Inside the stern of a robotic fish, a standard servo has to be held to the flat inner face of a plastic end cap, and this part carries it. The servo's case is 20 mm wide and 40 mm high with 1 mm corners, centred on the hull's axis, and its top passes through to end 5.1 mm beyond the cap's face; its 2.5 mm ears have four holes on 10 × 48 mm and lie 4 mm from that face. The cap has M3 threads at 19 mm to each side and 10 mm above and below the axis, everything must pass a 57.5 mm bore, the servo stalls at 1.5 N m, the space is dry, and 500 are made a year.

This is a flat plate between two bolt patterns, so it is laser-cut from 6061 aluminium. Its 4 mm thickness fills the space between ears and cap.

The outline is a 56 mm disc. It passes the bore with 0.75 mm all round and still leaves 2 mm of metal outside the servo's holes. The window is 20.5 × 40.5 mm, so the case drops through with 0.25 mm a side.

The servo's holes are tapped M3 in the plate itself, because there is no room for nuts against the cap. A 6 mm screw through washer and ear engages 3 mm, one diameter, which is enough in aluminium. The cap's screws pass 3.4 mm clearance holes.

Loads are light. At stall each servo screw takes 1.5 N m / (4 × 24.5 mm) = 15 N, and each cap screw 17 N.

CAD program (OpenSCAD, mm):

```openscad
// Servo mount, drawn lying flat: the hull's axis is z, which runs from the ears' side (z = 0) to the cap; x is to the side and y is up. The hole lists name these two y and z, as in the hull.

$fn = 96;

eps = 0.01;

M3 = 3;
M3_CLEAR = 3.4;
MOUNT_R = 28;
MOUNT_T = 4;
MOUNT_HOLES = [for (y = [-19, 19], z = [-10, 10]) [y, z]];
SERVO_L = 40;
SERVO_W = 20;
SERVO_HOLES = [for (y = [-5, 5], z = [-24, 24]) [y, z]];

module rounded_rectangle(size, r) {
    offset(r = r)
        square([size.x - 2 * r, size.y - 2 * r], center = true);
}

module holes(places, d) {
    for (p = places)
        translate([p.x, p.y, -eps])
            cylinder(d = d, h = MOUNT_T + 2 * eps);
}

module mount() {
    difference() {
        cylinder(r = MOUNT_R, h = MOUNT_T, $fn = 192);
        translate([0, 0, -eps])
            linear_extrude(MOUNT_T + 2 * eps)
                rounded_rectangle([SERVO_W + 0.5, SERVO_L + 0.5], 1);
        holes(MOUNT_HOLES, M3_CLEAR);
        holes(SERVO_HOLES, M3);
    }
}

mount();
```
